- Guides one test card from a slot in the deck down onto four fixed needles, and ties the deck to the beam on which the card lands.
- Datum: the card's centre at its seat; x across its thickness, y along its width, z up.
- Card: 54 wide, 6 thick (mm), lower end bevelled 0.7 mm. Its sealed face, at x = -3, is the reference. The rear edge (+y) has a small moulding vestige more than 1.8 mm from that face.
- Needles: 1.2 mm, at y = -19, -10, -1 and 8, tips at z = 7.6. The card's openings are 2.2 mm.
- Deck: underside at z = 64, slot 7 x 55. Beam: z = 0, 72 mm of room in y. Both have 3.4 mm holes for M3 screws at x = -8.5, y = ±22; the needles come up through 1.4 mm holes in the beam.
- A leaf spring covers the open side at x = 4, held by M2 screws at y = ±30, z = 10 and 44. An M4 sensor looks at the card's rear edge at x = 0, z = 3.5.
- Push: up to 20 N a card. Next station 37 mm away. Saline drips.
- 150 a year.

The card must meet the needles with less error than the 0.5 mm round each one. A channel 54.4 mm wide leaves 0.2 mm a side. The beam's screw holes add 0.2 mm and its needle holes 0.1 mm: 0.5 mm at worst, which is too much. One beam serves five holders, so its screws are tightened with a gauge in every channel, shaped like a card but 54.3 mm wide, with four 1.3 mm holes for the needles. The blocks that hold the needles under the beam stay loose until then, and are tightened last, with the gauges still in. That sets all the needles to within 0.1 mm, and with the card's own play the error stays within 0.3 mm. Acetal lets the card slide dry and doesn't mind saline; at 150 a year it is milled, with channel, window and outline in one set-up.

The channel is open at x = 4, so one cutter reaches it and the spring can press the card onto the face at x = -3. At the rear edge only a land 1.8 mm wide guides the card; beyond it the wall steps back to 0.5 mm, and the vestige passes.

The mouth widens by 1 mm at 30°, beyond the deck's slot on all three guided sides, so a card can't land on a ledge. The back is 10 mm thick and takes M3 threads 8 mm deep at both ends, through which the holder carries the beam. Below the mouth the side walls are at least 5.5 mm, enough for the spring's M2 screws and the sensor's thread. A 36 mm window opens the back.

The part in build123d (millimetres):

```python
"""Holder."""

from collections import namedtuple
from math import radians, tan
from build123d import *

LEFT = (-1, 0, 0)
FRONT = (0, -1, 0)
UP = (0, 0, 1)
DOWN = (0, 0, -1)
SIDES = (1, -1)
LOW = (Align.CENTER, Align.CENTER, Align.MIN)
PITCH = {2: 0.4, 2.5: 0.45, 3: 0.5, 4: 0.7, 6: 1}
PLATE = 6
FOOT_H = 4
WALL_H = 184
FLOOR = FOOT_H + PLATE
CEILING = FLOOR + WALL_H
BEAM_Z = 121
BEAM_FLOOR = 9
SEAT_Z = BEAM_Z + BEAM_FLOOR
CARD_W = 54
CARD_T = 6
SLOT_PLAY = 0.5
HOLDER_W, HOLDER_H, HOLDER_BACK, HOLDER_FACE, HOLDER_PLAY = 66, CEILING - SEAT_Z, -13, 4, 0.4
HOLDER_LAND = 1.8  # guides the card's rear edge; beyond it the wall steps back as far as the deck's slot, to pass the gate's vestige
HOLDER_WINDOW, HOLDER_SCREWS, MOUTH, MOUTH_ANGLE = 36, [(-8.5, s * 22) for s in SIDES], 1, 30
SENSOR_Z = 3.5
LEAF_SCREWS = [(s * 30, z) for s in SIDES for z in (10, 44)]
Bore = namedtuple("Bore", "kind at along d depth through top top_depth", defaults=(0, 0))


def tapped(at, along, m, thread, through=False):
    return Bore("tap", at, along, m, thread, through)


def tap_drill(hole):
    """Diameter and depth of the hole that a tap goes into."""
    return round(hole.d - PITCH[hole.d], 2), hole.depth + (0 if hole.through else 4 * PITCH[hole.d])


def bore(holes):
    """Cuts the listed holes in the piece being built."""
    for hole in holes:
        with Locations(Plane(hole.at, z_dir=hole.along)):
            Cylinder(hole.d / 2, hole.depth, align=LOW, mode=Mode.SUBTRACT)
            if hole.kind == "tap" and not hole.through:
                Cylinder(tap_drill(hole)[0] / 2, tap_drill(hole)[1], align=LOW, mode=Mode.SUBTRACT)
            if hole.kind == "sink":
                Cone(hole.top / 2, hole.d / 2, (hole.top - hole.d) / 2, align=LOW, mode=Mode.SUBTRACT)
            if hole.kind == "counterbore":
                Cylinder(hole.top / 2, hole.top_depth, align=LOW, mode=Mode.SUBTRACT)


def span(x0, x1, y0, y1, mode=Mode.ADD):
    """A rectangle between its sides, in the sketch being drawn."""
    with Locations(((x0 + x1) / 2, (y0 + y1) / 2)):
        Rectangle(abs(x1 - x0), abs(y1 - y0), mode=mode)


LEAF_HOLES = [tapped((HOLDER_FACE, y, z), LEFT, 2, 5.5) for y, z in LEAF_SCREWS]
HOLDER_HOLES = [
    *[tapped((x, y, z), way, 3, 8) for x, y in HOLDER_SCREWS for z, way in ((0, UP), (HOLDER_H, DOWN))],
    tapped((0, HOLDER_W / 2, SENSOR_Z), FRONT, 4, (HOLDER_W - CARD_W - HOLDER_PLAY) / 2, True),
]

side = (CARD_W + HOLDER_PLAY) / 2
with BuildPart() as holder:
    with BuildSketch():
        span(HOLDER_BACK, HOLDER_FACE, -HOLDER_W / 2, HOLDER_W / 2)
        span(-CARD_T / 2, HOLDER_FACE, -side, side, Mode.SUBTRACT)
        span(HOLDER_LAND - CARD_T / 2, HOLDER_FACE, 0, CARD_W / 2 + SLOT_PLAY, Mode.SUBTRACT)
    extrude(amount=HOLDER_H)
    with BuildSketch(Plane.XY.offset(HOLDER_H - MOUTH / tan(radians(MOUTH_ANGLE)))):  # the mouth is wider than the deck's slot
        span(-CARD_T / 2, 2 * HOLDER_FACE, -side, side)
    with BuildSketch(Plane.XY.offset(HOLDER_H)):
        span(-CARD_T / 2 - MOUTH, 2 * HOLDER_FACE, -side - MOUTH, side + MOUTH)
    loft(ruled=True, mode=Mode.SUBTRACT)
    with BuildSketch(Plane.YZ), Locations((0, HOLDER_H / 2)):
        RectangleRounded(HOLDER_WINDOW, HOLDER_WINDOW, 6)
    extrude(amount=HOLDER_BACK, mode=Mode.SUBTRACT)
    bore(LEAF_HOLES + HOLDER_HOLES)

result = holder.part
```
